A rack 12 mm high is pushed away from its pinion by up to 769 N, and a roller must hold it in mesh as it travels 50 mm. From the rack's mid-height, with the roller's axis 14 mm behind the rack's flat back and adjustable by 1 mm, the roller turns on two stacked 6901 bearings (12 x 24 x 6 mm) that reach 6 mm up and 6 mm down; a floor lies 10.5 mm below and a lid 14 mm above. The bearings go in from below and must not creep out, the gear room is greased, and a year's output takes 600.

The distance to the rack sets the tread at 28 mm diameter. That leaves 2 mm of steel round the 24 mm bearings, and 1.4 mm at the circlip groove, so the roller is tempered 42CrMo4 rather than a soft steel. Line contact over 12 mm gives 0.418 × √(769 × 206,000 / (12 × 14)) = 406 MPa, which the tempered bar takes without further hardening.

The bearings sit exactly behind the rack's height, so its push does not tip the roller. The roller itself is 20 mm high: above the bearings is a shoulder with a 21 mm opening, and below them a groove for a 24 mm circlip. It clears the floor by 0.5 mm.

The tread is turned first. The seat, groove and shoulder are then bored from the open side in a collet, and the part is blackened. The seat is 0.01 mm under the bearings' size, as their outer rings turn with the roller.

The model, in FreeCAD:

```python
"""Idler. z = 0 is its underside, 10 mm below the rack's mid-height.

MESH_Z, BEARING_Z and WHEEL_Z are heights above the housing's underside; MESH_Z is the rack's mid-height.
"""

import FreeCAD as App
import Part
from FreeCAD import Vector

LEAD = 0.5  # lead-in chamfer of bores, seats and shafts
MESH_Z = 63.5
IDLER_D, WHEEL_H = 28, 20
BEARING_D = 24
BEARING_W = 6
BEARING_Z = MESH_Z - BEARING_W
WHEEL_Z = MESH_Z - WHEEL_H / 2
SHOULDER_D = 21
WHEEL_SEAT_D = BEARING_D - 0.01  # M7, since the outer rings turn; a shoulder and a circlip locate them
CLIP_D = 25.2
CLIP_GROOVE = 1.3


def spun(profile):
    """The solid that a closed profile of (radius, z) sweeps about z."""
    points = [Vector(r, 0, z) for r, z in profile]
    face = Part.Face(Part.makePolygon(points + points[:1]))
    return face.revolve(Vector(0, 0, 0), Vector(0, 0, 1), 360)


def wheel_bore():
    """Seat for two bearings between a shoulder and a circlip."""
    r, clip = WHEEL_SEAT_D / 2, BEARING_Z - WHEEL_Z
    return spun([(0, 0), (r + LEAD, 0), (r, LEAD), (r, clip - CLIP_GROOVE), (CLIP_D / 2, clip - CLIP_GROOVE),
                 (CLIP_D / 2, clip), (r, clip), (r, clip + 2 * BEARING_W), (SHOULDER_D / 2, clip + 2 * BEARING_W),
                 (SHOULDER_D / 2, WHEEL_H), (0, WHEEL_H)])


idler = Part.makeCylinder(IDLER_D / 2, WHEEL_H)
idler = idler.makeChamfer(LEAD, [e for e in idler.Edges if e.CenterOfMass.z > WHEEL_H - 0.01])
idler = idler.cut(wheel_bore())

result = idler
Part.show(result)
```
